A vacuum gripper lifts three cartons at once. Its suction plate has open channels milled in the underside; this part closes them and meters the air to each suction cell.

- Suction plate: 490 × 1,000 mm, corners 12 mm, channels 12 mm wide: one over the middle of each row of eight cells, and two across the rows in each group. Eight screw heads, 13 mm across, must be reachable from below until the foam is on, at x ±141 and ±165, y ±140 mm from the centre.
- Cells below: 96, in three groups of 8 × 4 at 56 × 68 mm, group centres 340 mm apart along the length.
- Each group has one vacuum pump of 200 l/min and works at −0.2 bar. A few uncovered cells mustn't cost the grip.
- A foam layer is glued underneath.
- Every kilogram counts against payload.
- 1,000 a year.

One open cell must leak far less than the pump delivers. At −0.2 bar air rushes in at about 180 m/s, so a 1.2 mm hole passes roughly 10 l/min. Several open cells in a group are then bearable, while a covered cell still empties at once. Each of the 96 cells gets one such hole at its centre.

I use 1 mm aluminium 5052. It spans the 12 mm channels without bulging, resists damp, and weighs 0.49 × 1.0 × 0.001 × 2,700 = 1.3 kg. Drilling so many small holes is slow; a laser cuts them with the outline in one program.

The sheet has the plate's full outline, so it is bonded over the whole area and each channel is sealed along both edges. It also gives the foam an almost unbroken face to stick to. Eight 16 mm holes leave the screw heads free.

The model, in CadQuery:

```python
"""Orifice sheet."""

import cadquery as cq

HEAD_D = 300
HEAD_T = 20
PAD_W = 490
PAD_L = 1000
CARTON = (510, 340, 370)
CELL_PITCH = (56, 68)
CELL_COUNT = (8, 4)
ORIFICE_D, ORIFICE_T = 1.2, 1  # an open cell leaks only 10 l/min, so the others hold

HEAD_SCREWS_X = (-165, -141, 141, 165)
HEAD_SCREWS = [(x, j * (HEAD_D - HEAD_T) / 2) for x in HEAD_SCREWS_X for j in (1, -1)]
CARTONS_Y = [j * CARTON[1] for j in (-1, 0, 1)]
CELL_COLUMNS, CELL_ROWS = ([pitch * (k - (count - 1) / 2) for k in range(count)] for pitch, count in zip(CELL_PITCH, CELL_COUNT))
CELLS = [(x, middle + y) for middle in CARTONS_Y for y in CELL_ROWS for x in CELL_COLUMNS]

result = (
    cq.Workplane("XY")
    .rect(PAD_W, PAD_L)
    .extrude(ORIFICE_T)
    .edges("|Z")
    .fillet(12)
    .faces(">Z")
    .workplane(origin=(0, 0, 0))
    .pushPoints(CELLS)
    .hole(ORIFICE_D)
    .faces(">Z")
    .workplane(origin=(0, 0, 0))
    .pushPoints(HEAD_SCREWS)
    .hole(16)
)
```
